- Houses a prosthetic knee's battery and forms the strip of shin that shows between knee pad and shin shell. Datum: the leg's centre line at the lower connector's end; x forward, z up.
- Cell pack: 18.8 × 68 mm, 50 g, upright at x 46, from z 166 to 234, with 1.3 mm of foam above. A lid 19 mm wide and 3.5 mm tall closes it from below, at z 162.5.
- Frame: front face at x 30, M3 threads at y ±14, z 191.5.
- Knee pad: its M3 screw comes down at x 48, z 242.4. Its metal arch leaves a radius of 12.2 mm round the cell's axis, from z 198 to 230. Two tabs slip in behind the strip, at y ±13 to ±21, above z 184.5.
- IP68. Kneeling loads bypass it.
- 400 a year, without tooling.

A tube, a curved strip and a mounting plate, joined inside, would need several parts or a costly mould. Sintered PA12 makes them in one piece. Dipping seals the porous nylon, and paint finishes it.

The tube's bore is 19.2 mm and its wall 1.5 mm. At 22.2 mm outside, it stays 1.1 mm clear of the arch, so kneeling doesn't reach the cell. The top tapers. It holds a threaded insert for the pad's screw in a blind hole, with 1.8 mm of roof left over the cell's room, so the screw can't open the seal.

A plate, 5 mm thick, stands against the frame and takes the M3 screws. The strip is 2 mm thick and follows the leg's outline. A shelf and a 12 mm web tie it to the tube. Neither rises above z 183, which leaves the space behind the strip free for the pad's tabs.

CAD program (CadQuery, mm):

```python
"""Battery case."""

import math
import cadquery as cq

CLEAR = {2: 2.4, 2.5: 2.9, 3: 3.4, 5: 5.5, 8: 8.4}
FRAME_FRONT = 30
CASE_SCREW_Y = 14
CASE_SCREW_Z = 191.5
SEAM = 0.3
WIDEST_X, TAIL_X, FAR = -8, -45, 90
BAND_ROWS = [(164, 59.2, 36.4, 35, 1.66, 2.48), (180, 62, 36.6, 35, 1.65, 2.48), (196, 63.2, 36.7, 35, 1.64, 2.48)]
SHELL_TOP = [(70, 163.6), (58.7, 168), (46, 173.6), (39.7, 176.8), (33.6, 179.8), (28.4, 181.7), (22.3, 182.7), (15.4, 181.7), (11, 179.8), (6.4, 177.2)]
PAD_SEAM = [(9.8, 252), (14.9, 238.5), (18.4, 229.9), (21.4, 222.2), (24.4, 214.4), (27.2, 206.9), (28.7, 200.3), (29.2, 193.2), (29, 186.8), (27.8, 176)]
PAD_LIP = [(70, 182.3), (62.9, 184.6), (52.3, 188), (46, 190.5), (39.7, 192.3), (33.6, 193), (24, 193.2)]
PAD_SCREW_X = 48
BAND_T = 2
PAD_INSERT = (4, 3, 4)
CELL_X, CELL_D, CELL_L, CASE_WALL, CASE_Z, LID_T = 46, 18.8, 68, 1.5, (162.5, 242.4), 3.5
CASE_R = CELL_D / 2 + 0.2 + CASE_WALL
CELL_PAD, EAR_T = (16, 2, 1.3), 5  # foam over the cell: diameter, free and fitted thickness


def shifted(points, by):
    """A run of points moved square to itself, to the left of its direction."""
    out = []
    for k, (x, y) in enumerate(points):
        here = cq.Vector(x, y)
        before = here - cq.Vector(*points[max(k - 1, 0)])
        after = cq.Vector(*points[min(k + 1, len(points) - 1)]) - here
        way = (before * after.Length**2 + after * before.Length**2 if before.Length and after.Length else before + after).normalized()
        out.append((x - by * way.y, y + by * way.x))
    return out


def prism(run, *corners):
    """A side outline drawn across the product: a spline through a run of (x, z), closed by lines through the corners."""
    outline = cq.Workplane("XZ", origin=(0, FAR, 0)).spline(run)
    for x, z in corners:
        outline = outline.lineTo(x, z)
    return outline.close().extrude(2 * FAR)


def box(x, y, z):
    """A box between pairs of coordinates."""
    return cq.Workplane("XY", origin=(x[0], y[0], z[0])).box(x[1] - x[0], y[1] - y[0], z[1] - z[0], centered=False)


def row_at(rows, at):
    """A table's row between two of its own."""
    k = min(max(sum(r[0] <= at for r in rows), 1), len(rows) - 1)
    share = (at - rows[k - 1][0]) / (rows[k][0] - rows[k - 1][0])
    return [a + (b - a) * share for a, b in zip(rows[k - 1], rows[k])]


def plan(row, inset=0.0, steps=14):
    """Evenly spaced points of a plan section, from the left rear round the nose to the right rear."""
    _, front, half, tail, full, blunt = row
    turns = [math.pi / 2 * k / 200 for k in range(201)]
    fine = [(WIDEST_X + (front - WIDEST_X) * abs(math.cos(t)) ** (2 / full), half * math.sin(t) ** (2 / blunt)) for t in turns]
    fine += [(WIDEST_X - k, half - (half - tail) * (k / (WIDEST_X - TAIL_X)) ** 2) for k in range(1, 46)]
    run = [(0, *fine[0])]
    for a, b in zip(fine, fine[1:]):
        run.append((run[-1][0] + math.dist(a, b), *b))
    left = [tuple(row_at(run, run[-1][0] * k / steps)[1:]) for k in range(steps + 1)]
    return shifted(left[:0:-1] + [(x, -y) for x, y in left], -inset)


def hoop(points, z):
    return cq.Workplane("XY", origin=(0, 0, z)).spline(points, parameters=list(range(len(points)))).close().val()


def body(rows, inset=0.0):
    """A smooth solid through plan sections."""
    return cq.Workplane(obj=cq.Solid.makeLoft([hoop(plan(row, inset), row[0]) for row in rows]))


# Its apron is the band that shows under the knee pad
ear_half = CASE_SCREW_Y + 4.2
apron = (
    body(BAND_ROWS)
    .intersect(prism(shifted(SHELL_TOP[:-2], -SEAM), (15, 200), (FAR, 200)))
    .intersect(prism(shifted(PAD_LIP, SEAM), (24, 160), (FAR, 160)))
    .intersect(prism(shifted(PAD_SEAM, SEAM), (FAR, 150), (FAR, 255)))
)
hollow = (
    body(BAND_ROWS, BAND_T)
    .cut(box((CELL_X, FAR), (-6, 6), (171, 183)))
    .cut(box((FRAME_FRONT + 4, FAR), (-FAR, FAR), (180.5, 182.5)))  # shelf and web to the tube
)
tube = (
    cq.Workplane("XZ", origin=(CELL_X, 0, 0))
    .polyline([(0, CASE_Z[0]), (CASE_R, CASE_Z[0]), (CASE_R, CASE_Z[1] - 7), (5.5, CASE_Z[1]), (0, CASE_Z[1])])
    .close()
    .revolve(360, (0, 0, 0), (0, 1, 0))
)
cell = cq.Workplane("XY", origin=(CELL_X, 0, CASE_Z[0])).circle(CELL_D / 2 + 0.2).extrude(LID_T + CELL_L + CELL_PAD[2])
pad_screw = cq.Workplane("XY", origin=(PAD_SCREW_X, 0, CASE_Z[1])).circle(PAD_INSERT[0] / 2).extrude(-(PAD_INSERT[2] + 1.3))
ear_screws = (
    cq.Workplane("YZ", origin=(FRAME_FRONT, 0, CASE_SCREW_Z))
    .pushPoints([(CASE_SCREW_Y, 0), (-CASE_SCREW_Y, 0)])
    .circle(CLEAR[3] / 2)
    .extrude(EAR_T)
)

result = (
    apron.cut(hollow)
    .union(tube)
    .union(box((FRAME_FRONT, FRAME_FRONT + EAR_T), (-ear_half, ear_half), (180.5, CASE_SCREW_Z + 4)))
    .union(box((FRAME_FRONT + 1, CELL_X), (-8, 8), (181, CASE_SCREW_Z + 3)))
    .cut(cell)
    .cut(pad_screw)
    .cut(ear_screws)
)
```
